Cover for the outer side of a robot's shoulder hub, where the screws that hold the arm sit in a well.

- Datum: the shoulder axis on the hub's milled face; y points up the arm, z outward.
- The well is 126 mm in diameter.
- The milled seat has the outline of two circles joined by tangents: radius 77.5 mm at the axis and 41.5 mm at y = 70.
- Four M5 tapped holes, 10 mm deep, on a 138 mm circle at 20°, 160°, 230° and 310° from x.
- An inspection port of 32 mm at y = 70 in the outer face, shut by a rubber grommet with a 40 mm rim. The grommet fits a 3 mm wall.
- Up to 45 mm of height is free.
- Sealant, not a gasket, closes the joint.
- Wet grit, washing, knocks in handling.
- 1,500 a year.

A closed dome with sunk screws, wanted 1,500 times a year, suits injection moulding. PC-ABS takes knocks, does not rust and needs no paint.

The wall is 3 mm, as the grommet asks. The rim follows the seat 1.5 mm inside its edge, with radii of 76 and 40 mm. The sides lean in by 1 in 5, so the cover leaves its mould easily, and the outer edge is rounded by 12 mm. At a height of 36 mm this still leaves a flat of about 23 mm radius round the port, enough for the grommet's 20 mm.

Each screw stands in a notch that opens outward, 11 mm wide, with a 3 mm floor. An M5 × 12 then holds in 9 mm of thread. Radii of 1.5 mm inside and 1 mm round the notch's floor keep cracks from starting there.

The gate sits in a small pocket in the rim, so its stub cannot lift the cover off its sealant.

CAD program (CadQuery, mm):

```python
"""Hub cover."""

import math
import cadquery as cq

CLEAR = 5.5  # M5, ISO 273, medium
CAP_HEAD = 8.5  # M5, ISO 4762
DRAFT = 1.5
SLOPE = math.tan(math.radians(DRAFT))
PLUG_Z = 70
PLUG_HOLE = 32
HUB_RADIUS, PLUG_RADIUS = 76, 40
HUB_COVER_HEIGHT = 36
WALL = 3
EDGE = 12
COVER_SLOPE = 0.2
SCREW_CIRCLE = 138
SCREW_ANGLES = (20, 160, 230, 310)
NOTCH_REACH = 30
BLEND = 1.5  # the radius inside, where a notch meets the shell
ROOT = 1  # the radius round the floor of a notch
GATE_POCKET = 1.2, 8, 1.6  # reach, width and depth; it keeps the gate's vestige off the seat, and lies outside the line that seals


def outline(z, inset):
    """The band round the hub and the plug at that level."""
    hub = HUB_RADIUS - inset - z * COVER_SLOPE
    plug = PLUG_RADIUS - inset - z * COVER_SLOPE
    s = (HUB_RADIUS - PLUG_RADIUS) / PLUG_Z
    c = math.sqrt(1 - s**2)
    return (
        cq.Workplane("XY", origin=(0, 0, z))
        .moveTo(-hub * c, hub * s)
        .threePointArc((0, -hub), (hub * c, hub * s))
        .lineTo(plug * c, PLUG_Z + plug * s)
        .threePointArc((0, PLUG_Z + plug), (-plug * c, PLUG_Z + plug * s))
        .close()
        .val()
    )


def drafted(start, end, inset, edge):
    """A boss that narrows from start to end by the draft, with the edge round its end rounded."""
    boss = cq.Solid.makeLoft([outline(start, inset), outline(end, inset)], True)
    return cq.Workplane(obj=boss).faces(">Z").edges().fillet(edge)


def notches(more, start, root=0):
    """The wells for the screw heads, open to the outside and wider towards the top."""
    width = CAP_HEAD + 2.5 + 2 * more
    height = HUB_COVER_HEIGHT + 1 - start
    top = width + 2 * height * 1.5 * SLOPE
    well = (
        cq.Workplane("XY", origin=(SCREW_CIRCLE / 2 + NOTCH_REACH / 2, 0, start))
        .slot2D(NOTCH_REACH + width, width)
        .workplane(offset=height)
        .slot2D(NOTCH_REACH + top, top)
        .loft(ruled=True)
    )
    if root:
        well = well.faces("<Z").edges().fillet(root)
    return cq.Compound.makeCompound(
        [well.val().moved(cq.Location((0, 0, 0), (0, 0, 1), a)) for a in SCREW_ANGLES]
    )


def cover_skin():
    return drafted(0, HUB_COVER_HEIGHT, 0, EDGE).cut(notches(0, WALL, ROOT))


def cover_room():
    room = drafted(-4, HUB_COVER_HEIGHT - WALL, WALL, EDGE - WALL)
    dome, wells = room.shells().val(), notches(WALL - 0.3, -5)

    def where_notch_meets_dome(e):
        middle = e.positionAt(0.5)
        point = cq.Vertex.makeVertex(*middle.toTuple())
        return middle.z > 0 and dome.distance(point) < 1e-2 and wells.distance(point) < 1e-2

    return room.cut(wells).edges().filter(where_notch_meets_dome).fillet(BLEND)


def gate_pocket():
    reach, width, depth = GATE_POCKET
    shrink = depth * COVER_SLOPE
    mouth = cq.Sketch().rect(width, 2 * reach).vertices().fillet(0.8)
    floor = cq.Sketch().rect(width - 2 * shrink, 2 * reach - 2 * shrink).vertices().fillet(0.8 - shrink)
    return (
        cq.Workplane("XY", origin=(0, -HUB_RADIUS, 0))
        .placeSketch(mouth, floor.moved(cq.Location((0, 0, depth))))
        .loft(ruled=True)
    )


screw_holes = (
    cq.Workplane("XY")
    .pushPoints(
        [
            (SCREW_CIRCLE / 2 * math.cos(math.radians(a)), SCREW_CIRCLE / 2 * math.sin(math.radians(a)))
            for a in SCREW_ANGLES
        ]
    )
    .circle(CLEAR / 2)
    .extrude(WALL)
)
plug_way = (
    cq.Workplane("XY", origin=(0, PLUG_Z, HUB_COVER_HEIGHT - WALL))
    .circle(PLUG_HOLE / 2)
    .extrude(WALL)
)

result = (
    cover_skin()
    .cut(cover_room())
    .cut(gate_pocket())
    .cut(screw_holes)
    .cut(plug_way)
)
```
